A folding outrigger swings on an upright pin at each end of a robot skid's front beam. One lug carries the pin's foot and one its head.

Sizes from the pin's axis:
- The pin is 23.94 mm thick. A head of 44 mm sits on the upper lug.
- The beam is a channel with flat flanges. The flange's front edge lies 55 mm behind the axis, its web 140 mm behind, and the beam's end 42 mm outboard.
- The outrigger's knuckle is 70 mm wide, ends 35 mm behind the axis and turns through 195° between the lugs.
- The lugs' mid-planes are 365 mm apart.

Load: up to 8 kN upward on the outrigger's foot, 915 mm from the axis. The upper lug takes all of the lift.

Outdoors, in wet and dust. 1,200 a year.

The foot's load reaches the lug in two ways: 8 kN of lift, and 8 × 915 / 365 = 20 kN sideways. A flat plate does both jobs, so the lug is laser-cut from 15 mm S355, which welds well to the beam.

It is 175 long and 76 wide. It runs 137 back from the pin, so 82 mm lie on the flange and 3 mm stay free before the web. The 76 width keeps it inside the beam's end. The outer corners are rounded to 30.

At the flange's edge the lift bends the upper lug with 8,000 × 55 / 2,850 = 154 MPa, and the side force adds 20,000 × 55 / 14,440 = 76. The corner sees 230 MPa. S235, with its yield of 235, would leave no real margin, and the lug must bear the 8 kN however gently the feet are screwed down. Hence the S355: its yield of 355 is 1.5 times the stress. The feet should still be screwed down only until they bear.

The 24 mm hole is drilled after welding, in line with its partner, because welding would pull two finished holes apart.

The model, in CadQuery:

```python
"""Hinge lug."""

import cadquery as cq

HINGE_PIN_D = 24
HINGE_LUG = (175, 76, 15)  # length, width, thickness; of S355, as the upper lug sees 230 MPa

length, width, thick = HINGE_LUG
half = width / 2

result = (
    cq.Workplane("XY", origin=(half - length, 0, 0))
    .box(length, width, thick, centered=(False, True, False))
    .edges("|Z and >X")
    .fillet(30)
    .faces(">Z")
    .workplane(origin=(0, 0, 0))
    .hole(HINGE_PIN_D)
)
```
